Each of two cabinet doors on a delivery robot needs a catch for its lock bolt; one design for both hands, 600 a year.

Take the flat seat on the door's inner side as datum, with u measured from the door's hinge edge. Two M4 screws hold the piece, at u 148 and 171, both at bolt height. The bolt is 8 mm deep and 7 high. Its centre lies 20 mm in from the seat, and it slides along u from a latch whose nose is at u 176, out to u 185.

On the way the piece swings through a slot in the lock rail. The slot runs from u 176.5 to 188.5 and is 19 high. The bolt's position varies by about 1 mm in depth and 1.5 in height. A pull on the locked door loads it with 331 N, straight away from the bolt. People touch it.

I use an angle: a foot on the door and a lug that reaches in past the bolt. It is 3 mm stainless 304, laser-cut, folded once and tumbled, so it needs no coating that the bolt would scrape off.

The lug stands at u 179 to 182. That is 3 mm from the latch, and the bolt passes it by 3 mm. Its window is 10 x 10, the bolt plus 1 mm each way in depth and 1.5 in height. The lug is 16 mm high to pass the slot, so 3 mm remains beside the window: 331 / (2 x 3 x 3) = 18 MPa. It is 30 mm long, which leaves 5 mm beyond the window.

The foot is 22 mm wide. At the nearer screw it bends with 331 x 9.5 / (17.5 x 3² / 6) = 120 MPa, a little over half of the yield strength. That hole lies close to the fold, so it is drilled after bending. The shape is symmetrical in height; turned over, it fits the other door.

On an open door the lug stands out 30 mm, where a hand or forearm can strike it. Tumbling only breaks the edges and would leave the corners square, so lug and foot have a 2 mm radius on every outer corner, cut by the laser. The radii end short of the window, and the metal round it stays whole.

CAD program (OpenSCAD, mm):

```openscad
// Striker.
// Its seat on x = 0, with u along y, the cabinet toward -x and bolt height at z = 0; turned over, it serves the other door.

$fn = 96;
eps = 0.01;

HALF_W = 180;
THICK = 3;
CLEAR = 4.5;  // M4
BOLT_X = 143;
DOOR_T = 16;
STRIKER_U = 182;
STRIKER_FOOT = 140;
STRIKER_BOLTS = [148, 171];
STRIKER_L = 30;
STRIKER_W = 22;
LUG_W = 16;
STRIKER_PAD_T = 1;
STRIKER_R = 2;  // outer corners of lug and foot, which people touch
BOLT_PLAY = [1, 1.5];
BOLT = [8, 7];

// Arc of the bend, from angle a to angle b.
function bend(r, a, b, n = 24) = [
    for (i = [0 : n])
        let (t = a + (b - a) * i / n)
        [-2 * THICK + r * cos(t), STRIKER_U - 2 * THICK + r * sin(t)]
];

// Section of the folded sheet.
module folded() {
    polygon(concat(
        [[0, STRIKER_FOOT]],
        bend(2 * THICK, 0, 90),
        [[-STRIKER_L, STRIKER_U], [-STRIKER_L, STRIKER_U - THICK]],
        bend(THICK, 90, 0),
        [[-THICK, STRIKER_FOOT]]
    ));
}

// Outline of the lug seen along y, rounded at its tip.
module lug_outline() {
    hull() {
        for (side = [-1, 1])
            translate([-STRIKER_L + STRIKER_R, side * (LUG_W / 2 - STRIKER_R)])
                circle(STRIKER_R);
        translate([-THICK, -LUG_W / 2])
            square([THICK + 1, LUG_W]);
    }
}

module lug() {
    intersection() {
        linear_extrude(LUG_W + 2, center = true)
            folded();
        translate([0, STRIKER_U + 1, 0])
            rotate([90, 0, 0])
                linear_extrude(STRIKER_U - STRIKER_FOOT + 2)
                    lug_outline();
    }
}

module foot() {
    translate([-THICK, 0, 0])
        rotate([90, 0, 90])
            linear_extrude(THICK)
                offset(STRIKER_R) offset(delta = -STRIKER_R)
                    translate([STRIKER_FOOT, -STRIKER_W / 2])
                        square([STRIKER_U - 2 * THICK - 1 - STRIKER_FOOT, STRIKER_W]);
}

module striker() {
    reach = BOLT_X - HALF_W + DOOR_T + STRIKER_PAD_T;
    opening = BOLT + 2 * BOLT_PLAY;

    difference() {
        union() {
            lug();
            foot();
        }
        translate([reach - opening[0] / 2, STRIKER_U - THICK - eps, -opening[1] / 2])
            cube([opening[0], THICK + 2 * eps, opening[1]]);
        for (u = STRIKER_BOLTS)
            translate([0, u, 0])
                rotate([0, 90, 0])
                    cylinder(d = CLEAR, h = 14, center = true);
    }
}

striker();
```
